- A pivot pin that joins a hydraulic cylinder's rod to a boom.
- Datum: the outer face of the front cheek, z outward.
- Two steel cheeks, 8 thick and 80 apart, have 40 H8 bores. The rod's eye between them is 79 wide, with a bore of 40.
- The cylinder has an 80 bore and peaks at 200 bar, so it brings 100 kN.
- A keeper plate, 8 thick, lies on the datum face. Its edge passes 15.2 from the pin's axis and must stop the pin from turning and sliding.
- Grease comes from an M10 × 1 nipple at the front end and must reach the rod's eye.
- Slow swinging under full load, outdoors, in dust and steam.
- Five a year.

The pin slides and bends under 100 kN, so it is 42CrMo4, turned, induction-hardened, ground, chromed against wear and rust, and finished to 39.95 over the chrome. A layer of 0.02 adds 0.04 to the diameter, which would otherwise take most of the 0.05 play.

Each side carries 50 kN in shear. With the 9 mm grease bore, 50,000 / 1,190 mm² = 42 MPa. Bending matters more: with supports 88 apart and the load spread over 79, the moment is 100,000 × (88/4 − 79/8) = 1.2 kN m, or about 195 MPa, which this steel bears well.

The keeper's slot is 5 deep and 8.4 wide. It lies outside the front cheek, where the pin carries no load, so it weakens nothing that matters. The pin stands out 16 in front to hold slot and nipple, and 2 behind.

The grease bore is blind, 85 deep. A 4 mm cross hole leaves it 65 behind the datum, inside the rod's eye. A chamfer at the tail leads the pin through the bores.

The model, in CadQuery:

```python
"""Root pin."""

import cadquery as cq

OUTER_TUBE = (80, 100, 6)
ROOT_T = 8
PINS = {"root": (40, OUTER_TUBE[0] + 2 * ROOT_T, 120)}
PIN_PLAY = 0.05
PIN_NOSE = 16
PIN_TAIL = 2
KEEPER_BITE = 5
KEEPER = (26, 64, 8)
NIPPLE, GREASE_DEPTH, GREASE_OUT = 10, 85, 81  # nipple's thread; depth of the grease bore and place of its cross hole, both from the nose's end


def pin_profile(name):
    d, grip, _ = PINS[name]
    r, tail = (d - PIN_PLAY) / 2, -grip - PIN_TAIL
    return [(r - 1, tail), (r, tail + 2), (r, PIN_NOSE - 1), (r - 1, PIN_NOSE)]


def pivot_pin(name):
    """z = 0 is the front cheek's face; the keeper enters a slot from +x; grease passes from the nose to the rod's eye."""
    profile, d = pin_profile(name), PINS[name][0]
    slot = (
        cq.Workplane("XY")
        .box(d / 2 + KEEPER_BITE, 2 * d, KEEPER[2] + 0.4, centered=(False, True, False))
        .edges("|Y")
        .fillet(0.5)
        .translate((d / 2 - KEEPER_BITE, 0, -0.2))
    )
    cross_hole = (
        cq.Workplane("YZ")
        .center(0, PIN_NOSE - GREASE_OUT)
        .circle(4 / 2)
        .extrude(d)
    )
    return (
        cq.Workplane("XZ")
        .polyline([(0, profile[0][1]), *profile, (0, PIN_NOSE)])
        .close()
        .revolve(360, (0, 0, 0), (0, 1, 0))
        .faces(">Z")
        .workplane()
        .cboreHole(NIPPLE - 1, NIPPLE, 8, GREASE_DEPTH)
        .cut(slot)
        .cut(cross_hole)
    )


result = pivot_pin("root")
```
